A stack of fixed blade rows in a vacuum pump is pressed together by a wave spring, and this piece passes the spring's 190 N into the uppermost row. Heights are from that row's top face. The row consists of two loose halves, 153.88 mm across and 9 mm thick, which this piece must also hold together and centre on the ring beneath, whose 153.88 mm spigot runs from −9 to −19 mm. The casing's bore is 158 mm up to +3 mm, then 154 mm up to a shoulder at +7 mm. The spring measures 148.5 to 153.5 mm across and works at 3 mm height. Rotor tips of 146 mm turn inside. One is fitted per pump, 400 a year.

The spring touches only at its waves, and the row under it is split, so a stiff continuous ring has to lie between. I turn it from 6061-T6, with all its diameters true to each other.

Its top stands at +4 mm, which leaves the spring its 3 mm under the shoulder. The 148 mm bore clears the rotor by 1 mm and keeps a seat under nearly the spring's full width.

A skirt of 154 mm bore hangs 10.5 mm down. It closes round both halves, then overlaps the spigot below by 1.5 mm and centres on it. Its wall is 1.9 mm. Outside, the ring is 157.88 mm to suit the casing. Above +1 mm it steps in to 153.88 mm, so its upper end enters the casing's narrower bore. Chamfers of 0.3 mm lead the fits together.

The part in CadQuery (millimetres):

```python
"""Top ring. Spreads the wave spring's load over the first stator."""

import cadquery as cq

WIDE_PLAY = 0.12
EDGE = 0.5
THROAT_D = 148
STACK_D = 158
INLET_HEIGHT = 9
STATOR_D = 154
SPACER_STEP = 2
TOP_RING_H = 4
GALLERY_Z = 1
CHAMFER = 0.3

top, skirt = TOP_RING_H, -(INLET_HEIGHT + SPACER_STEP - EDGE)
outside, spigot = STACK_D - WIDE_PLAY, STATOR_D - WIDE_PLAY

spacer = (
    cq.Workplane("XZ")
    .polyline([
        (THROAT_D / 2, 0),
        (STATOR_D / 2, 0),
        (STATOR_D / 2, skirt + CHAMFER),
        (STATOR_D / 2 + CHAMFER, skirt),
        (outside / 2, skirt),
        (outside / 2, GALLERY_Z - CHAMFER),
        (outside / 2 - CHAMFER, GALLERY_Z),
        (spigot / 2, GALLERY_Z),
        (spigot / 2, top - CHAMFER),
        (spigot / 2 - CHAMFER, top),
        (THROAT_D / 2, top),
    ])
    .close()
    .revolve(360, (0, 0, 0), (0, 1, 0))
)

result = spacer
```
